At each end of its travel a robot carriage of about 500 kg runs into a buffer. The carriage is a 20 mm plate, and the buffer, 80 mm in diameter, meets only its edge: the buffer's rim is level with the plate's front face, and its other 60 mm lie behind the plate. Your part gives that rest a flat face, flush with the plate's edge.

The buffer takes 475 J in 50 mm; count on a peak of twice the mean force. Behind the plate there are 73 mm to the beam, which the part must never touch. It may be fixed to the plate's back. 600 a year; a hit is rare, but must leave no lasting bend.

The mean force is 475 / 0.05 = 9.5 kN, so I design for 19 kN. About 80% of the buffer's face lies behind the plate, which puts 15 kN on this piece, centred some 27 mm from its weld.

A block 80 mm wide and 60 mm deep completes the buffer's square and stays 13 mm clear of the beam. At 20 mm thick its root sees 15,300 × 27 / (80 × 20² / 6) = 77 MPa, well below the yield of S235. At half the thickness that would be four times as much, and the block would bend.

It is sawn from 80 × 20 mm flat bar, 60 mm long, bevelled along one edge and welded on. There are no ribs or holes: the bar's width already equals the buffer's, so one cut brings it to size.

A hit pulls the root open at the struck face, where a fillet would stand proud of the plate's edge. Fillets of 5 mm throat on the other three sides would leave the two 20 mm ends to hold it, at 15,300 × 27 / (2 × 5 × 20² / 3) = 310 MPa, which is more than S235 bears. So the root's 80 mm edge on the struck face has a bevel of 8 mm × 45°, which is welded full and ground flush, with a 5 mm fillet along the back. With 6 mm of sound weld, 17 mm from the back, that seam sees 15,300 × 27 / (17 × 80 × 6) = 51 MPa.

CAD program (build123d, mm):

```python
"""Striker."""

from math import radians, sin, tan
from typing import NamedTuple
from build123d import *

X = Vector(1, 0, 0)
Z = Vector(0, 0, 1)
EDGE = 0.5  # lead-in chamfer of seats and spigots
POINT = tan(radians(20)) / 2


def on_z(z, x=0, y=0):
    return Plane((x, y, z), X, Z)


CARRIAGE = 20
RAIL_BUFFER, STRIKER = 80, 20  # the buffer is as long as wide; 500 kg at 1 m/s and the drive's peak force bring 475 J in its 50 mm of stroke
BEVEL = 8  # at the root, on the struck face; its weld is ground flush


def outline(points, r=0):
    """A face through points; corners are rounded by r, or by a point's third number."""
    ends = []
    for before, here, after in zip(points[-1:] + points[:-1], points, points[1:] + points[:1]):
        p, radius = Vector(*here[:2]), here[2] if len(here) > 2 else r
        a, b = (Vector(*before[:2]) - p).normalized(), (Vector(*after[:2]) - p).normalized()
        half = radians(a.get_angle(b)) / 2
        ends.append((p + a * (radius / tan(half)), p + (a + b).normalized() * (radius / sin(half) - radius), p + b * (radius / tan(half))) if radius else (p,))
    edges = []
    for here, after in zip(ends, ends[1:] + ends[:1]):
        if len(here) > 1:
            edges.append(Edge.make_three_point_arc(*here))
        if (after[0] - here[-1]).length > 1e-6:
            edges.append(Edge.make_line(here[-1], after[0]))
    return Face(Wire(edges))


def pad(plane, face, amount, mode=Mode.ADD):
    return extrude(plane * face, amount, dir=plane.z_dir, mode=mode)


def drilled_depth(h):
    """How far a hole's drill goes at full diameter."""
    return h.depth + (0.5 if h.through else 2 * h.pitch if h.kind == "tap" else 1.5 if h.kind == "ream" else 0)


def hole_shape(h):
    r, deep, above = h.d / 2, drilled_depth(h), 0.5
    if h.kind == "sink":
        wall = [(r, above), (r, 0), (0, -r)]
    elif h.kind == "bore":
        floor = deep if h.through else h.depth
        wall = [(r + EDGE, 0), (r, -EDGE), (r, -floor), (0, -floor)]
    elif h.through or h.kind == "flat":
        wall = [(r, above), (r, -deep), (0, -deep)]
    elif h.kind == "drill":
        wall = [(r, above), (r, -deep), (0, -deep - h.tip * h.d)]
    else:
        core = r - (h.pitch if h.kind == "tap" else 0.2) / 2
        wall = [(r, above), (r, -h.depth), (core, -h.depth), (core, -deep), (0, -deep - 2 * POINT * core)]
    section = Plane.XZ * outline([(0, wall[0][1])] + wall)
    return Plane(h.at, z_dir=h.way) * Solid.revolve(section, 360, Axis.Z)


def drill(holes):
    add([hole_shape(h) for h in holes], mode=Mode.SUBTRACT)


class Leaf(NamedTuple):
    """A flat of a sheet piece, anticlockwise. folds: (from, to, angle, leaf); that leaf's x runs along the edge, its y inward."""
    points: list
    cutouts: list = []
    folds: list = []

    def face(self):
        face = outline(self.points)
        return face.cut(*self.cutouts).face() if self.cutouts else face


def rectangle(u, v, r=0, cutouts=()):
    return Leaf([(u[0], v[0], r), (u[1], v[0], r), (u[1], v[1], r), (u[0], v[1], r)], list(cutouts))


leaf = rectangle((0, STRIKER), (-RAIL_BUFFER / 2, RAIL_BUFFER / 2))
thickness = CARRIAGE - RAIL_BUFFER
holes = ()
level = 0

with BuildPart() as plate:
    pad(on_z(level), leaf.face(), thickness)
    chamfer(plate.edges().filter_by(Axis.Y).group_by(Axis.Z)[-1].group_by(Axis.X)[0], BEVEL)
    if holes:
        drill(holes)

result = plate.part
```
